The outer arm of a folding drone is a carbon tube, 35 x 32 mm. It needs an end that joins it to the hinge. Origin: the tube's inner end, x outward.

- The tube has four 6 mm holes at x = 18, on its diagonals.
- The butt against the fixed half is at x = -58. The vertical pivot is there too, at y = -25, between ears 36 mm apart. It runs in two bushes, 8 mm outside and 8 mm long, with 12 x 1 mm flanges. End play: 0.4 mm.
- On the +y side the fixed half has a half shell, 53 mm long, with a 36 mm bore and 42 mm outside. At its floor is a seat of 30 degrees half angle, 32.4 mm at the small end.
- A locking sleeve, 58 mm long, slides over both and screws onto the half shell by a 47 x 4 mm thread. This thread takes the first 28 mm from the sleeve's mouth and is 42.7 mm across its crests. Behind it the bore is 42.3 mm, then narrows in a cone of 12 degrees half angle. Locked, the mouth is 10 mm from the butt. Unlocked, the sleeve must retreat 68 mm.
- A 9.2 mm cable bundle passes through.
- In flight, the rotor lifts with 117 N at x = 328.
- 12,000 a year.

At the butt the rotor's moment is 117 N x 386 mm = 45 N m. The sleeve has to carry it across the joint, so this half is a round barrel, 42 mm across, that fills the sleeve. It runs 135 mm from the butt, far enough for the sleeve to retreat: the open sleeve ends at 10 + 68 + 58 = 136 mm, and so overhangs by only 1 mm.

PA6-GF30 is moulded round the tube. The plastic grips 77 mm of it and flows into the four holes, which key it if the bond lets go.

On the +y side the barrel is cut back to nest in the half shell with 0.2 mm of play on diameter, and a 30-degree cone meets the seat. Farther out, a 12-degree cone takes the sleeve's push, so the arm is wedged between both cones. Behind it the barrel narrows to 39.4 mm. A slightly raised band near the butt supports the sleeve's thread crests.

The knuckle is 33.6 mm high. With both flanges it makes 35.6 mm, which leaves the 0.4 mm. The cable way widens on the pivot's side, where the leads bend when the arm folds.

CAD program (CadQuery, mm):

```python
"""Outer hinge half. It has its tube's origin."""

import math
import cadquery as cq

PIVOT_Y = -25  # the pivot stands beside the tube
FINE_DRAFT = 0.6
CABLE_BORE, CABLE_MOUTH = 29, 0.6  # and its chamfer at the hinge
BARREL_D, BARREL_L = 42, 135
CRADLE_BORE, CRADLE_L, NEST_PLAY = 36, 53, 0.2  # the threaded half shell into which the outer half swings
LOCK_CONE, CONE_AT, BARREL_NECK = 12, 57, 39.4  # half angle, its large end from the butt, and the barrel behind it
SEAT_CONE, SEAT_D = 30, 32.4  # half angle, and its small end
BAND, BAND_D, BAND_GROOVES, GROOVE_DEPTH = (10, 36), 42.6, (15, 22, 29), 1  # ribs beside the pivot, on which the sleeve's thread crests bear
EAR_GAP = 36
PIVOT_LUG_R = 6.5
PIVOT_PLAY = 0.4
BUSH_D = 8
BUSH_FLANGE = (12, 1)
KNUCKLE = (EAR_GAP - PIVOT_PLAY) / 2 - BUSH_FLANGE[1]  # half its height
OUTER_TUBE, OUTER_BORE, OUTER_START = 35, 32, 58
KEY_D, KEY_AT = 6, 76  # the outer half is moulded round its tube, and keys into four holes in it
DIAGONALS = (45, 135, 225, 315)


def tan(degrees):
    return math.tan(math.radians(degrees))


def turned(angle, along):
    return along * math.cos(math.radians(angle)), along * math.sin(math.radians(angle))


def rod(start, end, d, draft=0):
    """A round bar between two points; with draft it narrows toward the second."""
    start = cq.Vector(*start)
    way = cq.Vector(*end) - start
    if draft:
        bar = cq.Solid.makeCone(d / 2, d / 2 - way.Length * tan(draft), way.Length, start, way)
    else:
        bar = cq.Solid.makeCylinder(d / 2, way.Length, start, way)
    return cq.Workplane(obj=bar)


def turning(points):
    """A profile revolved about x."""
    return cq.Workplane("XY").polyline(points).close().revolve(360, (0, 0, 0), (1, 0, 0))


def cone_x(d):
    """How far from the butt the lock's cone is so wide."""
    return CONE_AT + (BARREL_D - d) / 2 / tan(LOCK_CONE)


def seat_x(d):
    """Likewise the seat's cone."""
    return (d - SEAT_D) / 2 / tan(SEAT_CONE)


def cradle_line(d, end):
    """Half the section of the cradle, or of the nest that lies in it: the seat's cone, and the draft beyond."""
    return (0, SEAT_D / 2), (seat_x(d), d / 2), (end, d / 2 + (end - seat_x(d)) * tan(FINE_DRAFT))


def cable_mouth(d, way):
    """The chamfer of a bore that ends at the butt and runs that way along x."""
    return rod((0, 0, 0), (way * 2 * CABLE_MOUTH, 0, 0), d + 2 * CABLE_MOUTH, 45)


def outer_cable_way():
    """Through the outer half to its tube, and opened out on the pivot's side."""
    wide, narrow = BARREL_D - 6.4, CABLE_BORE + 0.6
    pivot_side = cq.Workplane("XY").polyline([(-1, -30), (70, -30), (70, -4), (-1, -3)]).close().extrude(30, both=True)
    relief = rod((0, 0, 0), (CRADLE_L + 1, 0, 0), wide, FINE_DRAFT).union(cable_mouth(wide, 1)).intersect(pivot_side)
    return rod((0, 0, 0), (OUTER_START, 0, 0), narrow, FINE_DRAFT).union(cable_mouth(narrow, 1)).union(relief)


def make_outer_tube():
    """Along x from the butt, as far as the barrel covers it."""
    tube = (
        cq.Workplane("YZ", origin=(OUTER_START, 0, 0))
        .circle(OUTER_TUBE / 2)
        .circle(OUTER_BORE / 2)
        .extrude(BARREL_L - OUTER_START)
    )
    for angle in DIAGONALS:
        tube = tube.cut(rod((KEY_AT, 0, 0), (KEY_AT, *turned(angle, OUTER_TUBE)), KEY_D))
    return tube


def outer_hinge_moulding():
    """Along x from the butt."""
    r, band, neck, step, (near, far) = BARREL_D / 2, BAND_D / 2, BARREL_NECK / 2, CRADLE_L + 1, BAND

    # where the fixed half's half shell lies when the arm is straight
    rebate = turning([*cradle_line(CRADLE_BORE - NEST_PLAY, step), (step + 2.5, r + 1), (0, r + 1)]).intersect(
        cq.Workplane("XY").box(200, 100, 100, centered=(True, False, True)).translate((0, -0.2, 0))
    )

    knuckle = (
        rod((0, PIVOT_Y, 0), (0, PIVOT_Y, KNUCKLE), 2 * PIVOT_LUG_R, FINE_DRAFT)
        .union(
            cq.Workplane("XY")
            .center(3.5, (PIVOT_Y - 12) / 2)
            .rect(5.6, -12 - PIVOT_Y)
            .extrude(KNUCKLE, taper=FINE_DRAFT)
        )
    )
    knuckle = knuckle.union(knuckle.mirror("XY"))

    half = turning([
        (0, 0), (0, r), (near - 1, r), (near, band), (far, band), (far + 1, r), (CONE_AT, r), (cone_x(BARREL_NECK), neck),
        (BARREL_L - 0.6, neck), (BARREL_L, neck - 0.6), (BARREL_L, 0),
    ]).cut(rebate)

    # the grooves run out toward top and bottom
    root = band - GROOVE_DEPTH + 8
    for x in BAND_GROOVES:
        groove = turning([(x - 0.8, root), (x + 0.8, root), (x + 2.4, root + 2), (x - 2.4, root + 2)])
        half = half.cut(groove.translate((0, 8, 0)))

    half = (
        half.union(knuckle)
        .cut(outer_cable_way())
        .cut(make_outer_tube())
        .cut(rod((OUTER_START, 0, 0), (BARREL_L, 0, 0), OUTER_BORE))
        .cut(rod((0, PIVOT_Y, -EAR_GAP / 2), (0, PIVOT_Y, EAR_GAP / 2), BUSH_D))
    )
    for way in (1, -1):
        half = half.cut(rod((0, PIVOT_Y, way * KNUCKLE), (0, PIVOT_Y, way * (KNUCKLE - 1)), BUSH_D + 0.8, 45))
    return half


result = outer_hinge_moulding().translate((-OUTER_START, 0, 0))
```
